The rear frame of a walk-behind planter has a cross tube that carries the handle, and above it a beam that carries the tray rack. This part joins both to the machine's left side.

- Datum is the centre of the cross tube's left end, with x to the rear and z up, in mm. The tube is 40 square, and its end should be closed against water.
- The beam is 25 wide and crosses over the part. Its underside lies at z = 35.5, its middle at x = -102.
- The machine offers a steel face, flush with the tube's end, with M8 threads at (-58, 0.5) and (-35, 0.5).
- The handle's moment is taken at the tube's other end. Here come 300 N down from the tube and 150 N from the beam.
- 300 a year.

Tube end and threaded face lie in one plane, so a flat plate reaches everything without a bend. It is laser-cut from 8 mm S235, then welded to tube and beam.

At the rear it ends in a 44 mm square. That closes the tube and stands 2 mm outside it all round, as a ledge for the weld. At the front its top edge runs flat under the beam for 34 mm, a little wider than the beam.

Between them the plate is about 39 mm high at the front screw, but only about 16 mm just behind the beam. There the beam's 150 N on a 24 mm lever gives some 10 MPa, so access and edge distance set the shape. The two 9 mm holes give M8 screws some play, because welding moves the frame slightly. A curve of 40 mm radius joins the square to the rising top edge.

The part in build123d (millimetres):

```python
"""Left cheek. A strut from the rack beam to the cross tube, whose end it closes.

Drawn lying flat: x runs to the rear, y up and z to the machine's left. The centre of the tube's end is at (470, 676.5, 0).
"""

from math import acos, atan2, copysign, cos, degrees, dist, radians, sin
from build123d import *

def polar(r, angle, about=(0, 0)):
    return (about[0] + r * cos(radians(angle)), about[1] + r * sin(radians(angle)))


def heading(a, b):
    return degrees(atan2(b[1] - a[1], b[0] - a[0]))


PLATE = 8
BOX = 40
CLEAR = {3: 3.4, 4: 4.5, 5: 5.5, 6: 6.6, 8: 9, 10: 11, 12: 13}
CROSS_TUBE = (470, 676.5)
STRUT_SCREWS = [(412, 677), (435, 677)]  # the left cheek's
RACK_POST_X = 368
RACK_BEAM_Z = 712


def wrap(*circles):
    """The outline that a string takes round circles (x, y, r), anticlockwise; a negative r is a hollow."""
    normals = [heading(a, b) - degrees(acos(max(-1, min(1, round((a[2] - b[2]) / dist(a[:2], b[:2]), 12))))) for a, b in zip(circles, circles[1:] + circles[:1])]
    edges = []
    for k, (c, after) in enumerate(zip(circles, circles[1:] + circles[:1])):
        turn = (normals[k] - normals[k - 1]) % 360 - (360 if c[2] < 0 else 0)
        if c[2]:
            edges.append(Edge.make_three_point_arc(*(polar(c[2], normals[k - 1] + turn * t, c) for t in (0, 0.5, 1))))
        a, b = polar(c[2], normals[k], c), polar(after[2], normals[k], after)
        if dist(a, b) > 1e-4:
            edges.append(Edge.make_line(a, b))
    return Face(Wire(edges))


def turn_at(a, b, c):
    return (heading(b, c) - heading(a, b) + 180) % 360 - 180


def outline(*corners):
    """A polygon through corners (x, y) or (x, y, fillet radius)."""
    if sum(a[0] * b[1] - b[0] * a[1] for a, b in zip(corners, corners[1:] + corners[:1])) < 0:
        corners = corners[::-1]
    circles = []
    for a, b, c in zip(corners[-1:] + corners, corners, corners[1:] + corners[:1]):
        turn = turn_at(a, b, c)
        r = copysign(b[2], turn) if len(b) > 2 else 0
        circles.append((*polar(r / cos(radians(turn / 2)), heading(a, b) + 90 + turn / 2, b), r))
    return wrap(*circles)


def slab(face, z0, z1, mode=Mode.ADD, on=Plane.XY, taper=0):
    """Extrudes a sketch from z0 to z1 above a plane."""
    face = face if face.normal_at().Z * (z1 - z0) > 0 else -face
    extrude(on.offset(z0) * face, abs(z1 - z0), taper=taper, mode=mode)


def rounds(d, places, z0, z1, mode=Mode.ADD, on=Plane.XY):
    """Round bosses, or holes, from z0 to z1 above a plane."""
    with Locations(*(on * Pos(*p, (z0 + z1) / 2) for p in places)):
        Cylinder(d / 2, abs(z1 - z0), mode=mode)


def holes(d, places, z0=-1000, z1=1000, on=Plane.XY):
    rounds(d, places, z0, z1, Mode.SUBTRACT, on)


(x, z), half, (front, rear) = CROSS_TUBE, BOX / 2 + 2, STRUT_SCREWS
with BuildPart() as p:
    slab(outline((RACK_POST_X - 16, RACK_BEAM_Z), (RACK_POST_X - 16, RACK_BEAM_Z - 11, 4), (front[0] - 20, RACK_BEAM_Z - 16, 12), (front[0] - 9, front[1] - 10, 8), (x - half, rear[1] - 10, 4), (x - half, z - half, 5), (x + half, z - half, 5),
                 (x + half, z + half, 5), (x - half, z + half, 40), (RACK_POST_X + 18, RACK_BEAM_Z)), 0, PLATE)
    holes(CLEAR[8], STRUT_SCREWS)

result = p.part
```
